Seal the joint between a pump's inlet flange and the threaded flange bolted to it.
- Both faces are flat, machined iron, 165 mm across.
- The pump's face has a central recess 61 mm across, which must stay open for the pipe end.
- Four M16 bolts pass through 18 mm holes on a 125 mm circle, each tightened to 40 N m (about 12.5 kN).
- The pump's flange is only 18 mm thick and mustn't be bent by its bolts.
- 4,000 a year.
- Water at 12 bar, up to 85 °C.

The thin flange settles the shape. A ring inside the bolts would leave the rim unsupported and let the bolts bend it, so the gasket covers the full face. It is 163 mm across, 1 mm inside the rim all round, with a 61 mm opening to match the recess and four 18 mm holes.

EPDM stands hot water. At 3 mm thick it takes up small errors in the faces. Four bolts give 50 kN over about 16,900 mm², or 3 MPa, well above the water's 1.2 MPa.

A steel-rule die cuts it from sheet in one stroke. The narrowest web, outside the bolt holes, is 10 mm.

CAD program (CadQuery, mm):

```python
"""Inlet gasket."""

import cadquery as cq

rim = 165
circle = 125
recess = 61
FLANGE_HOLE = 18
GASKET = 3

gasket = (
    cq.Workplane("XY")
    .circle(rim / 2 - 1)
    .circle(recess / 2)
    .extrude(GASKET)
    .cut(
        cq.Workplane("XY")
        .polarArray(circle / 2, 45, 360, 4)
        .circle(FLANGE_HOLE / 2)
        .extrude(GASKET)
    )
)

result = gasket
```
